Two of these, one on each side, tie a track idler's bearing housing to its sliding tube and to the seat of its recoil spring. Take the idler's axis as zero.

- Housing: 84 mm diameter, on the axis, welded in.
- Sliding tube: 59 mm square, centred 5 mm above the axis. Its nose is 54 mm behind.
- Spring seat: a block 59 mm wide, from 30.5 to 49.6 mm ahead and from 50 to 100 mm above.

The track pulls the idler back with up to 15.6 kN while the spring pushes the block forward with the same force. The pair shares this. The track's horns sweep past at a radius of 125 mm ahead of the axis, and run 125 mm above and below it behind. Mud collects here. Four per machine, 400 a year.

The spring pushes 75 mm above the axis, so each cheek has to pass 15.6 × 75 / 2 = 585 N m into the sliding tube. That calls for depth, not thickness. At the tube's nose the plate is about 103 mm high, and 6.35 mm S355 sees 585,000 / (6.35 × 103² / 6) = 52 MPa.

It is a flat laser-cut blank, and the same one serves both sides. The tail laps the tube by 70 mm and tapers to 36 mm high, well inside the tube's 59 mm, which leaves room for a weld round its end.

The eye is 84.3 mm, a weld gap of 0.15 mm all round the housing, with an outside radius of 52 mm. Up to its rounded corner, the front edge runs 5 to 7 mm past the spring's block as a weld land. The upper front corner, rounded to 8 mm, stays inside the horns' sweep.

The model, in CadQuery:

```python
"""Slider cheek. Lapped on the slider's side; it holds the idler's housing and the slider lug."""

from math import acos, atan2, cos, hypot, sin
import cadquery as cq

PITCH, LINKS, TEETH = 60, 64, 19
SPAN = (LINKS - TEETH) * PITCH / 2
SPROCKET_Y = -640
IDLER_Y = SPROCKET_Y + SPAN
BEAM_FRONT = 450
BEAM_UP = 5
THIN = 6.35
HEAVY = 19.05
WELD_GAP = 0.15
WELD_LAND = 8
PLATE_R = 4
SLIDER_NOSE = 54
SLACKEN = 67
ROD_M = 20
ROD_PITCH = 2.5
ROD_UP = 70
SLIDER_LUG_H = 50
BALL_SEAT = (21, 36, 12)  # DIN 6319 C on D
SPRING_L = 130
ARBOR_FLANGE_T = 7
CHEEK_LAP, CHEEK_TAIL, CHEEK_R = 70, 18, 52
IDLER_SET = dict(bore=30, d=72, w=19, ring=44.6, collar=36, nose=36, neck=50, seal_w=8, housing=84, clip_t=2.5, groove_d=75, shoulder=54, cap=57)  # 6306-2RS, DIN 3760 AS, DIN 472
AXLE_NUT_H = 10
NUT = {10: (16, 8.4), 20: (30, 18)}  # ISO 4032 and ISO 7040
BALL_SEAT_Y = BEAM_FRONT + HEAVY
TENSION_NUT_Y = BALL_SEAT_Y + BALL_SEAT[2]
LOCK_NUT_Y = TENSION_NUT_Y + NUT[ROD_M][1]
NUT_RUN = SLACKEN + ROD_PITCH
SPRING_NUT_Y = LOCK_NUT_Y + AXLE_NUT_H + NUT_RUN
SPRING_Y = SPRING_NUT_Y + NUT[ROD_M][1] + ARBOR_FLANGE_T
SLIDER_LUG_Y = SPRING_Y + SPRING_L + ARBOR_FLANGE_T

front, top, back = SLIDER_LUG_Y - IDLER_Y + HEAVY + WELD_LAND, BEAM_UP + ROD_UP + SLIDER_LUG_H / 2, -SLIDER_NOSE - CHEEK_LAP
tail = (back, BEAM_UP - CHEEK_TAIL)
belly_angle = atan2(tail[1], tail[0]) + acos(CHEEK_R / hypot(*tail))
belly = (CHEEK_R * cos(belly_angle), CHEEK_R * sin(belly_angle))

cheek = (
    cq.Workplane("XY")
    .moveTo(*belly)
    .threePointArc((0, -CHEEK_R), (CHEEK_R, 0))
    .lineTo(front, top)
    .lineTo(0, top)
    .lineTo(back, BEAM_UP + CHEEK_TAIL)
    .lineTo(*tail)
    .close()
    .extrude(THIN)
    .edges("|Z and (>Y or <X)")
    .fillet(2 * PLATE_R)
    .faces(">Z")
    .workplane(origin=(0, 0, THIN))
    .hole(IDLER_SET["housing"] + 2 * WELD_GAP)
)

result = cheek
```
